- Elbow of a 12 kg robot; holds the J3 and J4 drives. 150 a year, oily air.
- Datum: J3 axis (y); x forward, z up. J4 runs along x at z = 110.
- J3 reducer: seat y = -54, 170 mm spigot, 216 mm flange, twelve M8 on 196 mm.
- J3 motor: seat y = 2, 110 mm pilot, four M8 on 145 mm.
- J4 unit: face x = 226, 120 mm pilot, eight M6 on 132 mm. Its 60 mm square motor goes in from +y and lies beside J4, at y = 61, z = 110; it stands 16 mm out of the +y side (y = 75), under a domed hatch on six M4 at x = 15 and 209, z = 92, 126 and 160. Two screws 50 mm off J4, at 48° and 110° from +y, are turned from behind, through holes that caps then close.
- M36 conduit on the -y side at x = 90, z = 142. Valve box on top: M6 at x = 96 and 184, y = ±44, and an M20 gland at x = 48, y = 0.
- On the +y side: M25 gland for the J3 motor's cables at x = 140, z = 18; M10 grease drain and vent of J3 at x = ±78, z = 0.
- Stops: the arm's buffers (y = -59, radius 140) strike with 38 kN at J3 = -85.5° and 75.5°.
- Tilt at J4: 480 N m. Each kilogram costs 7 N m at the shoulder.

Two drives at right angles need bores on three sides and a closed room between them. That is a cored casting, and the cost of weight at the shoulder makes it aluminium: A356, sand cast on three cores and heat treated to T6.

A 224 mm drum surrounds J3, and a box with walls of about 9 mm or more runs forward to J4; only its floor over the J3 motor's pocket is milled down to 7 mm. The front wall is 16 mm, since it holds the eight M6 threads. At 480 N m the worst screw pulls 4 x 480 / (8 x 0.132) = 1.8 kN.

The room opens on the +y side through a window 184 mm long and 98 mm high, which passes the J4 motor. Two 14 mm holes in the rear wall let a key reach the two screws beside J4's axis.

The two stop ears are cast on, so the 38 kN enters the drum without a bolted joint at the ear. The pilots of J3's reducer and motor lie on one axis.

The model, in FreeCAD:

```python
"""Elbow housing."""

import math

import FreeCAD as App
import Part
from FreeCAD import Vector

COARSE = {3: 0.5, 4: 0.7, 5: 0.8, 6: 1, 8: 1.25, 10: 1.5, 12: 1.75, 16: 2}
LEAD = 0.5  # lead-in chamfer of bores and spigots
DRAFT = 1.5
STOCK = 3  # left on castings where they are machined


def polar(radius, angle, at=(0, 0)):
    return at[0] + radius * math.cos(math.radians(angle)), at[1] + radius * math.sin(math.radians(angle))


def circle_of(count, d, start=0, at=(0, 0)):
    return tuple(polar(d / 2, start + 360 * k / count, at) for k in range(count))


def both(half):
    return -half, half


def grid(us, vs):
    return tuple((u, v) for u in us for v in vs)


def about(at, points):
    return tuple((at[0] + u, at[1] + v) for u, v in points)


def spot(way, level, at=(0, 0)):
    return Vector(*{"X": (level, *at), "Y": (at[0], level, at[1]), "Z": (*at, level)}[way[-1]])


def sense(way):
    return -1 if way[0] == "-" else 1


def facing(way, level, at=(0, 0)):
    """A place on a face, with its z pointing out of that face."""
    return App.Placement(spot(way, level, at), App.Rotation(Vector(0, 0, 1), spot(way, sense(way))))


def drilled(way, level, points, d, depth):
    return [("drilled", way, level, points, d, depth, True, 0)]


def sunk(way, level, points, d, depth):
    return [("sunk", way, level, points, d, depth, False, 0)]


def tapped(way, level, points, d, depth, through=False, pitch=0):
    return [("tapped", way, level, points, d, depth, through, pitch or COARSE[d])]


def bored(way, level, d, depth, at=(0, 0), through=False):
    """A seat or pilot bore, H7, with a lead-in."""
    return [("bored", way, level, (at,), d, depth, through, 0)]


def recessed(way, level, d, depth, at=(0, 0)):
    """A round clearance."""
    return [("recessed", way, level, (at,), d, depth, False, 0)]


ELBOW_RISE = 110  # J3 to the forearm's axis
MID_SERVO = {"pilot": 110, "circle": 145}
J3_UNIT = {"spigot": 170, "case_screws": circle_of(12, 196, 15)}
GREASE_WAY = 8.5
MOTOR_POCKET = 133
REDUCER_ROOM, MOTOR_THREAD = 34, 13  # depths of the J3 reducer's bore, and of its motor's threads, which end short of the grease
J3_STOPS = (-85.5, 75.5)
J3_BUFFER = (40, 30)
J3_LUG = (44, 40)
J3_LUG_RADIUS = 140
J3_LUG_LAG = 25
STOP_EAR, STOP_EAR_SIDE = ((0, 20), (0, -68), (56, -58), (16, 20)), 77  # on the elbow: beyond the buffer's face, and outward from its middle
ELBOW_REAR, ELBOW_FRONT, ELBOW_TOP, ELBOW_BOTTOM, ELBOW_SIDE, ELBOW_WALL = -48, 226, 188, 33, 75, 9
ELBOW_SECTION = ((-50, 30), (-75, 52), (-75, 120), (-56, 191), (78, 191), (78, 41), (50, 40), (50, 30))
J3_DRUM, BELLY_SIDE, BELLY_TIP, BELLY_ROOT = 224, 57, (222, 36), (108, -28)
J3_SEAT, J3_MOTOR_Y, J3_RECESS, J3_POCKET, J3_POCKET_TOP = -54, 2, 226, 200, 69
FRONT_WALL = 16
WINDOW = (20, 204, 78, 174)
HATCH_SCREWS = grid((WINDOW[0] - 5, WINDOW[1] + 5), (92, 126, 160))
ENTRY_AT = (90, 142)
ENTRY_PAD = 54
ENTRY_THREAD = 36
BOX_X = 118
TOP_SEAT = 185
BOX_SCREWS = grid((-22, 66), (-44, 44))
BOX_GLAND = (-70, 0)
LOOP_GLAND, LOOP_THREAD, BOX_THREAD = (140, 18), 25, 20  # on the far side of the belly
J3_OUTLETS, J3_OUTLET_Y = grid((-78, 78), (0,)), 4  # grease drain and vent, beside the motor
CORNER_HOLE = (-30, 179)
J4_PILOT = 120
J4_RING_SCREWS = circle_of(8, 132, 22.5)
J4_POSTS = (polar(50, 48), polar(50, 110))
KEY_HOLE = 14  # in the elbow's rear wall, in line with each of the two screws beside J4's axis


def spun(profile):
    """The solid that a profile of (radius, z) sweeps about z."""
    points = [Vector(r, 0, z) for r, z in profile]
    return Part.Face(Part.makePolygon(points + points[:1])).revolve(Vector(0, 0, 0), Vector(0, 0, 1), 360)


def rod(d, start, end, at=(0, 0), way="Z"):
    return Part.makeCylinder(d / 2, end - start, spot(way, start, at), spot(way, 1))


def drill(shape, rows):
    for kind, way, level, points, d, depth, through, pitch in rows:
        r = d / 2
        depth += 0.01 * through
        profile = [(0, 0), (r, 0), (r, -depth), (0, -depth)]
        if kind == "tapped" and not through:
            core_depth = depth + 2.5 * pitch  # how deep a blind tapped hole is drilled
            profile[-1:] = [(r - pitch / 2, -depth), (r - pitch / 2, -core_depth), (0, -core_depth)]
        if kind == "bored":
            profile[1:2] = [(r + LEAD, 0), (r, -LEAD)]
        tool = spun(profile)
        shape = shape.cut([tool.transformed(facing(way, level, at).toMatrix()) for at in points])
    return shape


def outline(points, radii=None):
    """A closed wire through points on a plane, its corners rounded by the radii."""
    radii = radii or [0] * len(points)
    corners, edges = [], []
    for k, (point, r) in enumerate(zip(points, radii)):
        back = (points[k - 1] - point).normalize()
        ahead = (points[(k + 1) % len(points)] - point).normalize()
        if r:
            half = back.getAngle(ahead) / 2
            reach = r / math.tan(half)
            middle = point + (back + ahead).normalize() * (r / math.sin(half) - r)
            corners.append((point + back * reach, middle, point + ahead * reach))
        else:
            corners.append((point, point, point))
    for k, (start, middle, end) in enumerate(corners):
        if radii[k]:
            edges.append(Part.Arc(start, middle, end).toShape())
        edges.append(Part.LineSegment(end, corners[(k + 1) % len(corners)][0]).toShape())
    return Part.Wire(edges)


def prism(points, step, radii=None):
    return Part.Face(outline(points, radii)).extrude(step)


def on_y(y, points):
    return [Vector(x, y, z) for x, z in points]


def on_x(x, points):
    return [Vector(x, y, z) for y, z in points]


def rectangle(x0, x1, z0, z1):
    return (x0, z0), (x1, z0), (x1, z1), (x0, z1)


def narrowing(level):
    return abs(level) * math.tan(math.radians(DRAFT))


def inward(p, q):
    length = math.hypot(q[0] - p[0], q[1] - p[1])
    return (p[1] - q[1]) / length, (q[0] - p[0]) / length


def drafted(corners, radii, *levels):
    """A solid through levels of y, its (x, z) corners given at y = 0, narrowing by the draft."""
    sections = []
    for level in levels:
        inset, points = narrowing(level), []
        for k, (x, z) in enumerate(corners):
            a = inward(corners[k - 1], corners[k])
            b = inward(corners[k], corners[(k + 1) % len(corners)])
            shift = inset / (1 + a[0] * b[0] + a[1] * b[1])
            points.append((x + shift * (a[0] + b[0]), z + shift * (a[1] + b[1])))
        sections.append(outline(on_y(level, points), [r - inset if r else 0 for r in radii]))
    return Part.makeLoft(sections, True, True)


def belly_section(level, fillet=20):
    """The J3 drum and the belly ahead of it, open above where the box covers them."""
    inset = narrowing(level)
    r, bend = J3_DRUM / 2 - inset, fillet + inset
    y = Vector(0, level, 0)
    root = Vector(BELLY_ROOT[0], 0, BELLY_ROOT[1])
    along = (Vector(BELLY_TIP[0], 0, BELLY_TIP[1]) - root).normalize()
    out = Vector(along.z, 0, -along.x)
    # the fillet's centre, clear of both the drum and the belly's underside
    apart = J3_DRUM / 2 + fillet
    off = root.dot(out) + fillet
    centre = out * off + along * math.sqrt(apart ** 2 - off ** 2)
    on_drum = centre * (r / apart) + y
    middle = centre - (centre * (1 / apart) + out).normalize() * bend + y
    on_belly = centre - out * bend + y
    front, top = BELLY_TIP[0] - inset, ELBOW_RISE / 2 - inset
    tip = on_belly + along * ((front - on_belly.x) / along.x)
    crown = Vector(0, level, r)
    path = [on_belly, tip, Vector(front, level, top), Vector(0, level, top), crown]
    edges = [Part.Arc(crown, Vector(-r, level, 0), on_drum).toShape(), Part.Arc(on_drum, middle, on_belly).toShape()]
    edges += [Part.LineSegment(p, q).toShape() for p, q in zip(path, path[1:])]
    return Part.Wire(edges)


def flat_topped(r, top, start, length):
    """A cylinder along y, cut off level at its top."""
    half = math.sqrt(r ** 2 - top ** 2)
    left, right = Vector(-half, start, top), Vector(half, start, top)
    edges = [Part.Arc(right, Vector(0, start, -r), left).toShape(), Part.LineSegment(left, right).toShape()]
    return Part.Face(Part.Wire(edges)).extrude(Vector(0, length, 0))


POCKET_CORNER = 11
J4_AT = (0, ELBOW_RISE)


def stop_ear(stop, side):
    angle, reach = stop - 90 - J3_LUG_LAG, J3_LUG[1] / 2 + J3_BUFFER[1]
    return [polar(side * (reach + beyond), angle + 90, polar(J3_LUG_RADIUS + out, angle)) for beyond, out in STOP_EAR][::-side]


STOP_EARS = [stop_ear(stop, side) for stop, side in zip(J3_STOPS, both(1))]


def elbow_casting():
    side = rectangle(ELBOW_REAR, ELBOW_FRONT + STOCK + 2, ELBOW_BOTTOM, ELBOW_TOP)
    box = drafted(side, (8, 0, 0, 8), -ELBOW_SIDE - 10, 0, ELBOW_SIDE + 10)
    section = ELBOW_SECTION[::-1]
    box = box.common(prism(on_x(-2 * ELBOW_FRONT, section), Vector(4 * ELBOW_FRONT, 0, 0),
                           [12 if y == -ELBOW_SIDE else 0 for y, z in section]))
    belly = Part.makeLoft([belly_section(level) for level in (-BELLY_SIDE, 0, BELLY_SIDE)], True, True)
    height = ELBOW_SIDE + STOCK - BELLY_SIDE
    pad = Part.makeCone(ENTRY_PAD / 2, ENTRY_PAD / 2 + height * math.tan(math.radians(5)), height,
                        spot("Y", -ELBOW_SIDE - STOCK, ENTRY_AT), Vector(0, 1, 0))
    casting = belly.fuse(box).fuse(pad)
    for corners in STOP_EARS:
        casting = casting.fuse(drafted(corners, (3, 3, 3, 3), 0, -STOP_EAR_SIDE))
    return casting.removeSplitter()


def elbow_cores():
    """The J4 room, the J3 motor's pocket and the J3 bore, each with its prints."""
    x0, x1, z0, z1 = WINDOW
    sill = z0 - 2  # clears the J4 motor
    rear = ELBOW_REAR + ELBOW_WALL + 2
    section = ((-46, -12), (46, -12), (46, 49), (63, 49), (63, 175), (-51, 175), (-66, 119), (-66, 56), (-46, 39))
    room = prism(on_x(rear, section), Vector(ELBOW_FRONT - FRONT_WALL - rear, 0, 0))
    side = ((BELLY_ROOT[0], BELLY_ROOT[1] + 13), (BELLY_TIP[0], BELLY_TIP[1] + 13), (BELLY_TIP[0], 200), (-100, 200), (-100, 0))
    room = room.common(prism(on_y(-100, side), Vector(0, 200, 0)))
    room = room.cut(rod(J3_RECESS + 2 * ELBOW_WALL, -100, J3_SEAT + 24, way="Y"))
    room = room.cut(rod(J3_UNIT["spigot"] + 2 * ELBOW_WALL, -100, J3_SEAT + REDUCER_ROOM + ELBOW_WALL, way="Y"))
    room = room.cut(flat_topped(J3_DRUM / 2 - 2, sill, -100, 200))
    room = room.fuse(prism(on_y(50, rectangle(x0, x1, sill, z1)), Vector(0, 60, 0), (8, 8, 8, 8)))
    room = room.fuse(rod(J4_PILOT - 2 * STOCK, ELBOW_FRONT - FRONT_WALL - 5, ELBOW_FRONT + 35, J4_AT, "X"))

    pocket = flat_topped(J3_POCKET / 2, J3_POCKET_TOP - STOCK, J3_MOTOR_Y + STOCK, 100)

    bore = rod(J3_RECESS - 2 * STOCK, -ELBOW_SIDE - 25, J3_SEAT - STOCK, way="Y")
    bore = bore.fuse(rod(J3_UNIT["spigot"] - 2 * STOCK, J3_SEAT - STOCK, J3_SEAT + REDUCER_ROOM - STOCK, way="Y"))
    return room.removeSplitter(), pocket, bore


ELBOW_HOLES = (recessed("-Y", -ELBOW_SIDE - STOCK, J3_RECESS, J3_SEAT + ELBOW_SIDE + STOCK) + bored("-Y", J3_SEAT, J3_UNIT["spigot"], REDUCER_ROOM)
               + tapped("-Y", J3_SEAT, J3_UNIT["case_screws"], 8, 20)
               + recessed("-Y", -ELBOW_SIDE - STOCK, ENTRY_PAD + 4, 2, ENTRY_AT) + tapped("-Y", -ELBOW_SIDE - 1, (ENTRY_AT,), ENTRY_THREAD, 24, True, 1.5)
               + bored("-Y", J3_SEAT + REDUCER_ROOM, MID_SERVO["pilot"], J3_MOTOR_Y - J3_SEAT - REDUCER_ROOM, through=True)
               + tapped("+Y", J3_MOTOR_Y, circle_of(4, MID_SERVO["circle"], 45), 8, MOTOR_THREAD) + tapped("+Y", ELBOW_SIDE, HATCH_SCREWS, 4, 9)
               + sunk("+Y", BELLY_SIDE, (LOOP_GLAND,), LOOP_THREAD + 10, 2) + tapped("+Y", BELLY_SIDE - 2, (LOOP_GLAND,), LOOP_THREAD, 9, True, 1.5)
               + sunk("+Y", J3_MOTOR_Y + STOCK + 1, J3_OUTLETS, 19, J3_MOTOR_Y + STOCK + 1 - J3_OUTLET_Y) + tapped("+Y", J3_OUTLET_Y, J3_OUTLETS, 10, 14)
               + drilled("+Y", J3_OUTLET_Y, J3_OUTLETS, GREASE_WAY, J3_OUTLET_Y - J3_SEAT - REDUCER_ROOM)
               + sunk("-Y", -62, (CORNER_HOLE,), 7, 8)
               + bored("+X", ELBOW_FRONT, J4_PILOT, FRONT_WALL + 6, J4_AT, True) + tapped("+X", ELBOW_FRONT, about(J4_AT, J4_RING_SCREWS), 6, 14)
               + sunk("+Z", ELBOW_TOP, about((BOX_X, 0), BOX_SCREWS), 18, ELBOW_TOP - TOP_SEAT) + tapped("+Z", TOP_SEAT, about((BOX_X, 0), BOX_SCREWS), 6, 10, True)
               + sunk("+Z", ELBOW_TOP, about((BOX_X, 0), (BOX_GLAND,)), 29, ELBOW_TOP - TOP_SEAT) + tapped("+Z", TOP_SEAT, about((BOX_X, 0), (BOX_GLAND,)), BOX_THREAD, 10, True, 1.5))
KEY_HOLES = drilled("-X", ELBOW_REAR, about(J4_AT, J4_POSTS), KEY_HOLE, ELBOW_WALL + 2)
J3_PAD = (MOTOR_POCKET + 2, 2 * J3_POCKET_TOP, POCKET_CORNER)

elbow = elbow_casting()
for core in elbow_cores():
    elbow = elbow.cut(core)
elbow = elbow.common(Part.makeBox(ELBOW_FRONT + 300, ELBOW_SIDE + 200, 600, Vector(-300, -200, -300)))
width, height, corner = J3_PAD
elbow = elbow.cut(prism(on_y(J3_MOTOR_Y, rectangle(-width / 2, width / 2, -height / 2, height / 2)), Vector(0, ELBOW_SIDE, 0), [corner] * 4))
elbow = drill(elbow.removeSplitter(), ELBOW_HOLES + KEY_HOLES)

result = elbow.removeSplitter()
Part.show(result)
```
